- Job: carry a swinging 180 kg palletizing arm on the floor. Datum: floor level on the swing axis, x to the rear.
- Floor: eight M20 anchors at (±360, ±265) and (±265, ±360) mm.
- Above: a fixed gear carrier, 440 across, sits at height 215 in a 10 deep pilot. It has eighteen M16 threads on a 350 circle, and a 10 mm pin at (145, 0).
- The gear case, 564 across, turns from height 232 upward. It carries the turntable on twenty-four M12 screws on a 540 circle, which come out downward.
- A 100 mm cable tube is pressed in from height 197 to 215.
- Front and rear: cover plates of 230 × 140, centred 128 high.
- Side: a stop block on an upright face at y = −318, 267 high; blows of 150 kN along x. They come from a 50 mm dog under the turntable, 348 from the axis, through pads 35 thick at the block's ends.
- Loads: 15 kN m of static tilt, 11.5 kN m of swing torque. The whole robot, 1.7 t, is lifted by this part.
- Indoors, dusty. 400 a year.

Tilt and torque arrive on a 350 circle and leave at anchors up to 360 out on each side, so the part is a wide hollow skirt under a stiff top. At 400 a year, a sand casting in ductile iron gives this in one piece over one large core.

The top is 35 thick under the carrier, between milled faces. The skirt is about 19 thick, with eight radial ribs inside it that taper from about 21 to 12. The foot is 780 across and stands on four milled corner pads, so only these need to be flat. With the arm in line with an anchor, 447 from the centre, static tilt pulls the farthest one with 15 × 10⁶ × 447 / 799,300 = 8.4 kN.

Windows behind both covers let hands and cables into the hollow. A raised shoulder carries the stop's face, with a dowel hole of 25 to take the blow in shear. The upright boss behind that face is 120 long, or ±60 in x: when a hard blow has squeezed a pad by 21, the dog clears the boss's corner by almost 2 mm. It would overlap the corner of a boss 132 long by 1. Four M24 threads at (±298, ±298) take lifting eyebolts.

The part in CadQuery (millimetres):

```python
"""Base."""

import math
from itertools import pairwise
import cadquery as cq

DRAFT = 1.5
BLEND = 8
SMALL_BLEND = 5
STOCK = 3  # on every face and bore that is machined
LEAD = 1  # lead-in chamfer of seats
DOWEL = (10, 24)
TOOLING_HOLE = 6.8  # holds a casting down for milling
GAUGE_HOLE = (8, 8)  # one on each side of a joint: the two pins of the zeroing gauge go in when the axis is at zero
GAUGE_ANGLE = 90
PRESS = 0.08
CARRIER_1, CARRIER_1_D, CARRIER_1_CIRCLE, CARRIER_1_SCREWS = 215, 440, 350, 18
CASE_1_CIRCLE = 540
TUBE_D = 100
TUBE_BOTTOM = 197
GREASE_1_AT = 89
FOOT_HALF, FOOT_TOP, PAD_H, FLOOR_HOLES = 390, 40, 10, (360, 265)
SKIRT_R, SKIRT_TOP, BASE_TOP, BASE_CEILING = 364, 203, 225, 180
FLAT_AT, FLAT_HALF, FLAT_TOP, WINDOW_HEIGHT = 374, 135, 212, 128
COVER = (230, 140)
WINDOW = (176, 92)
EARTH_AT = (110, 40)
STOP_AT, STOP_HEIGHT, STOP_BOSS_TOP = 318, 267, 292
EYEBOLT_AT, FLAT_HOLES, ACCESS_D = 298, (335, 90), 25
STOP_SCREWS = (22, 13)
STOP_DOWEL = (25, 45)
PITCH = {6: 1, 8: 1.25, 10: 1.5, 12: 1.75, 24: 3}
TAP_DRILL = {6: 5, 8: 6.8, 10: 8.5, 12: 10.2, 24: 21}
CLEARANCE = {16: 17.5, 20: 22}
UP, DOWN = (0, 0, 1), (0, 0, -1)


def polar(radius, angle, about=(0, 0)):
    return about[0] + radius * math.cos(math.radians(angle)), about[1] + radius * math.sin(math.radians(angle))


def ring(diameter, count):
    return [polar(diameter / 2, 360 * k / count) for k in range(count)]


def corners(x, y):
    return [(x, y), (-x, y), (-x, -y), (x, -y)]


def turned_point(point, turn):
    return polar(math.hypot(*point), math.degrees(math.atan2(point[1], point[0])) + turn)


def belt(circles, inset, z):
    """The outline, at height z, of a belt that runs anticlockwise round equal circles (x, y, r)."""
    outline = cq.Workplane("XY", origin=(0, 0, z))
    r = circles[0][2] - inset
    if len(circles) == 1:
        return outline.moveTo(*circles[0][:2]).circle(r).val()
    normals = [math.degrees(math.atan2(b[1] - a[1], b[0] - a[0])) - 90 for a, b in pairwise(circles + circles[:1])]
    outline = outline.moveTo(*polar(r, normals[-1], circles[-1][:2]))
    for k, (x, y, _) in enumerate(circles):
        before, after = normals[k - 1], normals[k]
        middle = before + (after - before) % 360 / 2
        outline = outline.lineTo(*polar(r, before, (x, y))).threePointArc(polar(r, middle, (x, y)), polar(r, after, (x, y)))
    return outline.close().val()


def oval(at, length, width, angle=0):
    return [(*polar(way * (length - width) / 2, angle, at), width / 2) for way in (1, -1)]


def block(x0, x1, y0, y1, r):
    return [(x1 - r, y1 - r, r), (x0 + r, y1 - r, r), (x0 + r, y0 + r, r), (x1 - r, y0 + r, r)]


def slab(circles, wide, narrow, edge=0, draft=DRAFT):
    """A belt's outline at height wide, drawn in by the draft toward height narrow, where the edge is rounded."""
    slope = math.tan(math.radians(draft))
    outlines = [belt(circles, slope * abs(z - wide), z) for z in sorted((wide, narrow))]
    body = cq.Workplane(obj=cq.Solid.makeLoft(outlines, True))
    if edge:
        body = body.faces(">Z" if narrow > wide else "<Z").edges().fillet(edge)
    return body


def turned(profile, rounds=()):
    """A solid of revolution from its half section (r, z); rounds: (index of a corner, radius)."""
    section = cq.Sketch().polygon([*profile, profile[0]])
    for k, radius in rounds:
        section = section.vertices(cq.selectors.NearestToPointSelector((*profile[k], 0))).fillet(radius).reset()
    return cq.Workplane("XZ").placeSketch(section).revolve(360, (0, 0, 0), (0, 1, 0))


def blended(body, addition, radius):
    """Joins the addition to the body, with a fillet along the seam where their faces meet."""
    old = cq.Compound.makeCompound(body.edges().vals() + addition.edges().vals())

    def on_seam(edge):
        return all(old.distance(cq.Vertex.makeVertex(*edge.positionAt(t).toTuple())) > 0.001 for t in (0.3, 0.44, 0.63))

    return body.union(addition).edges().filter(on_seam).fillet(radius)


def placed(cutter, at, way):
    return cutter.val().moved(cq.Location(cq.Plane(at, normal=way)))


def seat(at, way, d, depth, fit=False):
    r = d / 2
    mouth = [(r, depth - LEAD), (r + LEAD, depth), (0, depth)] if fit else [(r, depth), (0, depth)]
    return placed(turned([(0, 0), (r, 0), *mouth]), at, way)


def flat(at, way, d, depth, width=0):
    return placed(cq.Workplane("XY").rect(d, width or d).extrude(depth), at, way)


def hole(at, way, d, depth, tap=0, thread=0):
    r = d / 2
    mouth = [(tap / 2, -2), (tap / 2, thread), (r, thread)] if tap else [(r, -2)]
    return placed(turned([(0, -2), *mouth, (r, depth), (0, depth + r * math.tan(math.radians(31)))]), at, way)


def tapped(at, way, size, length):
    return hole(at, way, TAP_DRILL[size], length + 3 * PITCH[size], size, length)


def tapped_through(at, way, size, length):
    return hole(at, way, TAP_DRILL[size], length + 4 * PITCH[size], size, length + 2 * PITCH[size])


def dowel_hole(at, way, d=DOWEL[0], depth=DOWEL[1] / 2 + 1):
    return hole(at, way, d, depth)


def grease_way(at, way, depth, size=10):
    """Drilled in from a plane, and tapped for a nipple or fitting."""
    return hole(at, way, TAP_DRILL[size], depth, size, 13)


def carried(features, frame):
    """Cutters that are given in a plane's coordinates, in those of the piece."""
    return [f.moved(cq.Location(frame)) for f in features]


BASE_FOOT = [(*turned_point((FOOT_HALF - 30, s * (FLOOR_HOLES[1] + 4)), 90 * k), 30) for k in range(4) for s in (-1, 1)]
FLOOR_BOLTS = [turned_point((FLOOR_HOLES[0], s * FLOOR_HOLES[1]), 90 * k) for k in range(4) for s in (-1, 1)]
BASE_TOOLING, BASE_DOWEL = [p for a in (42, 58) for p in corners(*polar(245, a))], (145, 0)
COVER_SCREWS = [(x * (COVER[0] / 2 - 12), y * (COVER[1] / 2 - 12)) for x in (-1, 0, 1) for y in (-1, 1)]
BASE_STOP = cq.Plane((0, -STOP_AT, STOP_HEIGHT), (1, 0, 0), (0, -1, 0))
EYEBOLTS = corners(EYEBOLT_AT, EYEBOLT_AT)  # four M24 lift the whole robot, with its arm folded
ACCESS_HOLES = ring(CASE_1_CIRCLE, 2)  # behind the windows: each turntable screw is turned over one of them, so the turntable comes off a base that stays anchored
BASE_INLET = (*polar(GREASE_1_AT, 210), BASE_CEILING)  # under one of the carrier's grease ways
BASE_POSTS = [(25, 120), (122, -48), (78, -120)]


def flat_face(way):
    """The drafted flat at the rear (1) or front (-1) of the base."""
    lean = math.radians(DRAFT)
    return cq.Plane((way * (FLAT_AT - (WINDOW_HEIGHT - PAD_H) * math.tan(lean)), 0, WINDOW_HEIGHT), (0, way, 0), (way * math.cos(lean), 0, math.sin(lean)))


def base_body():
    body = slab(BASE_FOOT, PAD_H, FOOT_TOP, edge=5)
    for k in range(4):
        pad = [(*turned_point(p, 90 * k), 24) for p in ((FOOT_HALF - 30, FLOOR_HOLES[1] + 4), (FLOOR_HOLES[1] + 4, FOOT_HALF - 30), (190, FOOT_HALF - 30), (FOOT_HALF - 30, 190))]
        body = body.union(slab(pad, PAD_H, -STOCK, draft=5))
    skirt = turned([(0, PAD_H + 5), (SKIRT_R + 9, PAD_H + 5), (SKIRT_R + 9, FOOT_TOP - 0.5), (SKIRT_R, FOOT_TOP - 0.5), (SKIRT_R - 9, SKIRT_TOP), (290, BASE_TOP), (0, BASE_TOP)], [(3, 8), (4, 12), (5, 30)])
    body = blended(body, skirt, SMALL_BLEND)
    for way in (1, -1):
        body = blended(body, slab(block(*sorted((way * 292, way * FLAT_AT)), -FLAT_HALF, FLAT_HALF, 14), PAD_H, FLAT_TOP, edge=6), SMALL_BLEND)
    stop = slab([(0, 0, SKIRT_R - 9)], 170, STOP_HEIGHT - 27, edge=4).intersect(slab(block(-140, 140, -400, -292, 8), 170, STOP_HEIGHT))
    body = blended(body, stop, BLEND)
    return body.union(slab(block(-60, 60, -STOP_AT - STOCK - 2, -290, 8), BASE_TOP - 10, STOP_BOSS_TOP, edge=4))  # its corners clear the dog when a pad is squeezed by 21


def base_room():
    """The hollow under the base, between its ribs. It drains to the floor through a gap too low for a finger."""
    room = turned([(0, -10), (SKIRT_R - 17, -10), (SKIRT_R - 27, BASE_CEILING + 6), (230, BASE_CEILING + 18), (205, BASE_CEILING - STOCK), (0, BASE_CEILING - STOCK)], [(2, 12)])
    for way in (1, -1):
        room = room.union(slab(block(*sorted((way * 295, way * (FLAT_AT - 20))), -FLAT_HALF + 20, FLAT_HALF - 20, 16), -10, FLAT_TOP - 28, edge=6))
    for angle in (30, 70, 110, 150, 210, 250, 290, 330):
        room = room.cut(slab(oval(polar(300, angle), 170, 23, angle), BASE_TOP, 24, edge=5))
    return room


def base_casting():
    casting = base_body().cut(base_room())
    window = slab(block(-WINDOW[0] / 2, WINDOW[0] / 2, -WINDOW[1] / 2, WINDOW[1] / 2, 20), 6, -40).val()
    for way in (1, -1):
        casting = casting.cut(window.moved(cq.Location(flat_face(way))))
    # A cored hole that is machined to TUBE_D
    core = cq.Workplane("XY", origin=(0, 0, BASE_CEILING - 10)).circle(TUBE_D / 2 - STOCK).extrude(BASE_TOP + 5 - (BASE_CEILING - 10))
    return casting.cut(core)


BASE_SEATS = [
    seat((0, 0, CARRIER_1), UP, CARRIER_1_D, BASE_TOP - CARRIER_1, True),
    seat((0, 0, TUBE_BOTTOM), UP, TUBE_D - PRESS, CARRIER_1 - TUBE_BOTTOM, True),
    flat((0, -STOP_AT - 4, STOP_HEIGHT - 26), UP, 140, 52, 8),
    *[seat((*p, FOOT_TOP - 2), UP, d, 3) for places, d in ((FLOOR_BOLTS, 42), (EYEBOLTS, 54)) for p in places],
    *[flat((*p, 0), DOWN, 230, STOCK + 1) for p in corners(277, 277)],
    seat((0, 0, BASE_CEILING), DOWN, CARRIER_1_CIRCLE + 40, STOCK + 1),
]
BASE_HOLES = [
    dowel_hole((*BASE_DOWEL, CARRIER_1), DOWN),
    tapped((*EARTH_AT, BASE_CEILING), UP, 6, 13),
    *[hole((*p, FOOT_TOP - 2), DOWN, CLEARANCE[20], FOOT_TOP) for p in FLOOR_BOLTS],
    *[hole((*p, CARRIER_1), DOWN, CLEARANCE[16], CARRIER_1 - BASE_CEILING + 1) for p in ring(CARRIER_1_CIRCLE, CARRIER_1_SCREWS)],
    *[h for way in (1, -1) for h in carried([tapped((*p, 0), DOWN, 6, 13) for p in COVER_SCREWS], flat_face(way))],
    *carried([dowel_hole((0, 0, 0), DOWN, STOP_DOWEL[0], 30), *[tapped_through((*p, 0), DOWN, 10, 28) for p in corners(*STOP_SCREWS)]], BASE_STOP),
    *[tapped_through((*p, FOOT_TOP - 2), DOWN, 24, FOOT_TOP - 2) for p in EYEBOLTS],
    *[tapped((*p, FLAT_TOP), DOWN, 12, 16) for p in corners(*FLAT_HOLES)],
    *[hole((*p, BASE_TOP), DOWN, ACCESS_D, 36) for p in ACCESS_HOLES],
    grease_way(BASE_INLET, UP, CARRIER_1 - BASE_CEILING + 1),
    *[tapped((*p, BASE_CEILING), UP, 8, 15) for p in BASE_POSTS],
    dowel_hole((*polar(SKIRT_R - 8, GAUGE_ANGLE), 180), (*polar(-1, GAUGE_ANGLE), 0), *GAUGE_HOLE),
]
BASE_CLAMPS = [hole((*p, BASE_TOP), DOWN, TOOLING_HOLE, 40) for p in BASE_TOOLING]

blank = base_casting().val()
piece = blank.cut(*BASE_SEATS).clean().cut(*BASE_HOLES, *BASE_CLAMPS).clean()

result = cq.Workplane(obj=piece)
```
